A robot's wrist body hangs in a fork. A gear holds one side; this pivot carries the other and lets cables through its middle. Distances run along the bend axis, outward from the fork's middle plane.

- Fork cheek: 53 mm recess with its floor at 31 mm, then a 38 mm bore to the cheek's inner face at 25.5 mm. Four M3 threads on a 45 mm circle in the floor.
- Ball bearing 25 × 37 × 7 mm in the wrist body, from 17 to 24 mm. The body turns ±120°.
- A cable tube, 18 mm outside, passes through and turns with the body. Its 34 mm head starts at 34.8 mm.
- Radial load about 150 N.
- The pivot goes in from outside, after the wrist body is in place.
- 200 a year.

Because the wrist body is already in the fork, the pivot has to step down in diameter from outside to inside. That is a plain turned part in 6061-T6, with journal and pilot cut in one chucking so that the bearing lines up with the cheek.

A flange 52 mm across and 3 mm thick sits in the recess and ends at 34 mm, 0.8 mm short of the turning cable head. The 37.97 mm pilot fills the cheek's bore. Next comes a 28.5 mm shoulder, 1.5 mm long. It spans the gap between cheek and body and touches only the bearing's inner ring.

The journal is 25.01 mm for a light press fit and 7 mm long, as wide as the bearing. The 19 mm bore clears the cable tube by 0.5 mm all round and leaves a 3 mm wall. With 150 N acting 3.5 mm from the shoulder, that wall is barely stressed. The part is left bare.

The part in FreeCAD (millimetres):

```python
"""Idle pivot. z = 0 is the fork's middle plane and outward is -z: the brief's 34 mm is z = -34."""

import math
import FreeCAD as App
import Part
from FreeCAD import Vector

LEAD_IN = 0.5
PLAY = 0.03
K5 = 0.01  # the journal over its bearing's bore
CLEAR = {3: 3.4}


class SMALL:
    journal = 25  # the bearing's bore


class FORK:
    boss_gap = 25.5
    pivot_seat = -31


class WRIST_BODY:
    half = 24


class PIVOT:
    flange = 52
    thick = 3
    pilot = 38
    pcd = 45
    bore = 19


def polar(d, angles):
    return [(d / 2 * math.cos(math.radians(a)), d / 2 * math.sin(math.radians(a))) for a in angles]


def circle_of(d, count, phase=0):
    return polar(d, [phase + 360 * k / count for k in range(count)])


def stepped(start, *steps, edge=LEAD_IN):
    """A turned contour [(d, z)] through steps (d, z at which it ends). Every outer corner is chamfered by edge."""
    points = []
    for k, (d, end) in enumerate(steps):
        begin = steps[k - 1][1] if k else start
        for z, near, side in ((begin, k - 1, 1), (end, k + 1, -1)):
            rise = (d - steps[near][0]) / 2 if 0 <= near < len(steps) else math.inf
            c = min(edge, rise / 2, (end - begin) / 3)
            points += [(d - 2 * c, z), (d, z + side * c)][::side] if c > 0 else [(d, z)]
    return points


def turned(outside, inside):
    """Revolves the section between two contours about z."""
    points = [Vector(d / 2, 0, z) for d, z in [*outside, *inside[::-1]]]
    section = Part.Face(Part.makePolygon(points + points[:1]))
    return section.revolve(Vector(0, 0, 0), Vector(0, 0, 1), 360)


def pivot_contours():
    p, seat, face = PIVOT, FORK.pivot_seat, -WRIST_BODY.half
    return (stepped(seat - p.thick, (p.flange, seat), (p.pilot - PLAY, -FORK.boss_gap), (28.5, face), (SMALL.journal + K5, face + 7)),
            [(p.bore + 1, seat - p.thick), (p.bore, seat - p.thick + 0.5), (p.bore, face + 6), (p.bore + 2, face + 7)])


def pivot_cuts():
    bottom = FORK.pivot_seat - PIVOT.thick
    return [Part.makeCylinder(CLEAR[3] / 2, PIVOT.thick + 2, Vector(x, y, bottom - 1))
            for x, y in circle_of(PIVOT.pcd, 4, 45)]


contours = pivot_contours()
cuts = pivot_cuts()

result = turned(*contours).cut(cuts)
Part.show(result)
```
